Floor of a six-rotor drone's centre frame; 150 a year. Datum: centre of the upper face, x along arm 1, y to the tail; mm.
- Six arm forks, every 60°: M3 at 92 and 101 along the arm, 19 either side. From 107 outward a 45 wide step hangs through, and the arm folds down.
- Hinge pins cross at 115, axis 2 above the face, and leave sideways with a 7 mm head.
- Leg brackets beneath arms 0° and 180° share the fork screws; 900 N up at x = ±216.
- Each arm pulls 520 N outward.
- M3: tray posts (±48, ±72), power board (±22.5, ±22.5), battery socket (0, 99) and (0, 111).
- Taped sensor, 16 x 10, at (-7.5, 72).
- Grommet for a 10 mm hole, 4 mm panel, at (48, 22).
- A battery slides past 4 below.
- The shell's hem above reaches 127.2 at arms, 121.2 between.
- Air and water pass through.

The plate lies under live electronics and is mostly pulled, so I use phenolic laminate. It insulates, and 4 mm suits the grommet. It is routed from both sides, as it has features on each.

The plan starts with twelve sides, at 128 mm by the arms and 122 mm between. Those between the arms just cover the shell's hem. Six notches, 56 mm wide, let the fork steps and folding arms through. They take away the whole of the faces at 128 mm, which are only 45 mm wide, so the hem has no plate under it there.

A pin's head would dig 1.5 mm into the plate on its way out. A groove 2.5 mm deep, running out at the edge, lets it pass.

Screws over the battery are countersunk from below. Only 2.4 mm of laminate remains between the outer countersinks and the notches. The holes above the leg brackets stay plain.

A central cross and a slot at the nose pass air and water. The four drains beside the side arms are 20 mm round holes, to leave material where the leg load runs to the next forks. The tail stays whole for the sensor.

CAD program (FreeCAD, mm):

```python
"""Lower plate. Its underside lies on z = 0, so the brief's datum is at z = 4."""

import math
import FreeCAD as App
import Part
from FreeCAD import Vector

ARM_COUNT = 6
ARM_STEP = 360 / ARM_COUNT
SIDE_ARMS = (0, 3)
M3_CLEAR = 3.4
SINK_D = 2.24 * 3  # head of an ISO 10642 M3
LOWER_T = 4
LOWER_REACH = (128, 122)
NOTCH_W, PIN_WAY_W, PIN_WAY_DEPTH = 56, 9, 2.5  # each hinge pin is drawn out along a groove
DRAIN_R, DRAIN_L, DRAIN_W = 72, 40, 20
SKIN_CORNER = 6
VENT_ANGLES = (30, 150, 210, 330)
HINGE_R = 115
FORK_STEP = -8
FORK_SCREW_Y = 19
FORK_BOTTOM_X = (-23, -14)
POST_X = 48
POST_Y = 72
BOARD_HOLES = 45
AS150_Y = 118
AS150_SCREWS = (-7, -19)
SERVO_WAY, SERVO_WAY_D = (48, 22), 10  # with room beside the servo's lead for a payload's

Z_AXIS = Vector(0, 0, 1)


def round_uprights(shape, radius):
    """Fillet every upright edge of a prism."""
    return shape.makeFillet(radius, [e for e in shape.Edges if e.BoundBox.ZLength > 0.1])


def window(xs, ys, radius, z=0, height=LOWER_T):
    """A block between two x and two y, with rounded corners in plan."""
    box = Part.makeBox(xs[1] - xs[0], ys[1] - ys[0], height, Vector(xs[0], ys[0], z))
    return round_uprights(box, radius)


def both(width):
    return -width / 2, width / 2


def polar(radius, angle):
    return radius * math.cos(math.radians(angle)), radius * math.sin(math.radians(angle))


def around(shape):
    """One copy of the shape at each arm."""
    return [shape.rotated(Vector(0, 0, 0), Z_AXIS, k * ARM_STEP) for k in range(ARM_COUNT)]


def hexagon(reach, rotation):
    """A six-sided prism, with reach measured to its flats."""
    radius = reach / math.cos(math.radians(ARM_STEP / 2))
    points = [Vector(*polar(radius, rotation + k * ARM_STEP), 0) for k in range(ARM_COUNT)]
    return Part.Face(Part.makePolygon(points + points[:1])).extrude(Vector(0, 0, LOWER_T))


def twelve_sides(reach, corner=SKIN_CORNER):
    """The centre frame in plan: six short faces at the arms and six long ones between them."""
    return round_uprights(hexagon(reach[0], ARM_STEP / 2).common(hexagon(reach[1], 0)), corner)


def fork_holes(xs, arms=range(ARM_COUNT)):
    """Where the forks' screws stand in plan."""
    places = []
    for k in arms:
        turn = App.Rotation(Z_AXIS, k * ARM_STEP)
        for x in xs:
            for y in both(2 * FORK_SCREW_Y):
                p = turn.multVec(Vector(HINGE_R + x, y, 0))
                places.append((p.x, p.y))
    return places


def square(x, y):
    return [(a, b) for a in (-x, x) for b in (-y, y)]


def cylinder(d, x, y):
    return Part.makeCylinder(d / 2, LOWER_T, Vector(x, y, 0))


def slot(length, width, y):
    """A slot along x, centred on x = 0."""
    r = width / 2
    a = length / 2 - r
    edges = [
        Part.LineSegment(Vector(-a, y - r, 0), Vector(a, y - r, 0)).toShape(),
        Part.Arc(Vector(a, y - r, 0), Vector(a + r, y, 0), Vector(a, y + r, 0)).toShape(),
        Part.LineSegment(Vector(a, y + r, 0), Vector(-a, y + r, 0)).toShape(),
        Part.Arc(Vector(-a, y + r, 0), Vector(-a - r, y, 0), Vector(-a, y - r, 0)).toShape(),
    ]
    return Part.Face(Part.Wire(edges)).extrude(Vector(0, 0, LOWER_T))


def lower_outline():
    notch = window((HINGE_R + FORK_STEP - 0.2, 150), both(NOTCH_W), 2.5)
    return twelve_sides(LOWER_REACH).cut(around(notch))


def lower_openings():  # cooling air, drains, and the way down for the servo's lead
    openings = [cylinder(DRAIN_W, *polar(DRAIN_R, a)) for a in VENT_ANGLES]  # round, where the plate carries the legs' load to the next forks
    openings.append(slot(DRAIN_L, DRAIN_W, -DRAIN_R))
    cross = window(both(32), both(76), 8).fuse(window(both(76), both(32), 8)).removeSplitter()
    openings.append(cross)
    openings.append(cylinder(SERVO_WAY_D, *SERVO_WAY))
    return openings


def pin_ways():
    xs = (HINGE_R - PIN_WAY_W / 2, HINGE_R + PIN_WAY_W / 2)
    return around(window(xs, both(2 * NOTCH_W + 8), 3, LOWER_T - PIN_WAY_DEPTH, PIN_WAY_DEPTH))


SLANT_ARMS = [k for k in range(ARM_COUNT) if k not in SIDE_ARMS]
BOARD_SCREWS, SOCKET_SCREWS = square(BOARD_HOLES / 2, BOARD_HOLES / 2), [(0, AS150_Y + y) for y in AS150_SCREWS]
LOWER_SINKS = fork_holes(FORK_BOTTOM_X, SLANT_ARMS) + BOARD_SCREWS + SOCKET_SCREWS  # no head stands out over the pack
LOWER_HOLES = LOWER_SINKS + fork_holes(FORK_BOTTOM_X, SIDE_ARMS) + square(POST_X, POST_Y)

plate = lower_outline().cut(lower_openings())
plate = plate.cut([cylinder(M3_CLEAR, x, y) for x, y in LOWER_HOLES])
plate = plate.cut(pin_ways())
# 90 degree countersinks, open at the underside
plate = plate.cut([Part.makeCone(SINK_D / 2, 0, SINK_D / 2, Vector(x, y, 0)) for x, y in LOWER_SINKS])

result = plate.removeSplitter()
Part.show(result)
```
